- Datum: centre of a display opening, 97.4 × 40.1 mm, in a flat control panel.
- The part keeps splashed resist and solvent out of that opening.
- A display's metal frame, 96.8 × 39.5 mm, stands in the opening and must stay visible.
- Clear pane above: 102 × 47 × 1.5 mm.
- Bezel over the pane: 118 × 63 mm. Its underside has a recess 115 × 56.5 mm, corner radius 3.5, which leaves 0.7 mm above the panel. The pane sits in a deeper step, so its underside is also 0.7 mm above the panel.
- Four M3 screws pass through bezel and panel at x ±54, y ±14.5.
- Indoors, 15 to 35 °C; made for 100 machines a year, one in each.

The pane and the bezel's recess both lie 0.7 mm above the panel, so one flat gasket can seal both. I use closed-cell EPDM foam of 1 mm, squeezed by 30%. It takes up small errors in the pane's thickness and bears the splashes.

The outline is 114.5 × 56 mm with 3.5 mm corners, 0.25 mm clear of the bezel's recess on each side. The opening matches the panel's 97.4 × 40.1 mm, so no foam shows in front of the display. The pane then rests on 2.3 mm of foam at its ends and 3.45 mm along its long sides.

The four screws pass through the gasket in 3 mm holes that close on their threads, which stops liquid following a screw down. The part is laser cut from sheet; the quantity does not justify a die.

The part in CadQuery (millimetres):

```python
"""Display gasket. Soft closed-cell EPDM. It seals pane and bezel on the panel, and rings the bezel's screws."""

import cadquery as cq

BEZEL_SCREWS = (108, 29)
PANE_GASKET = (114.5, 56)
PANE_GASKET_T = 1
REBATE_R = 3.5
LCD_FRAME = (96.8, 39.5)
LCD_CUT = [side + 0.6 for side in LCD_FRAME]


window = (
    cq.Workplane("XY")
    .rect(*LCD_CUT)
    .extrude(PANE_GASKET_T)
    .edges("|Z")
    .fillet(0.5)
)

gasket = (
    cq.Workplane("XY")
    .rect(*PANE_GASKET)
    .extrude(PANE_GASKET_T)
    .edges("|Z")
    .fillet(REBATE_R)
    .cut(window)
    .faces(">Z")
    .workplane(origin=(0, 0, 0))
    .rect(*BEZEL_SCREWS, forConstruction=True)
    .vertices()
    .hole(3)
)

result = gasket
```
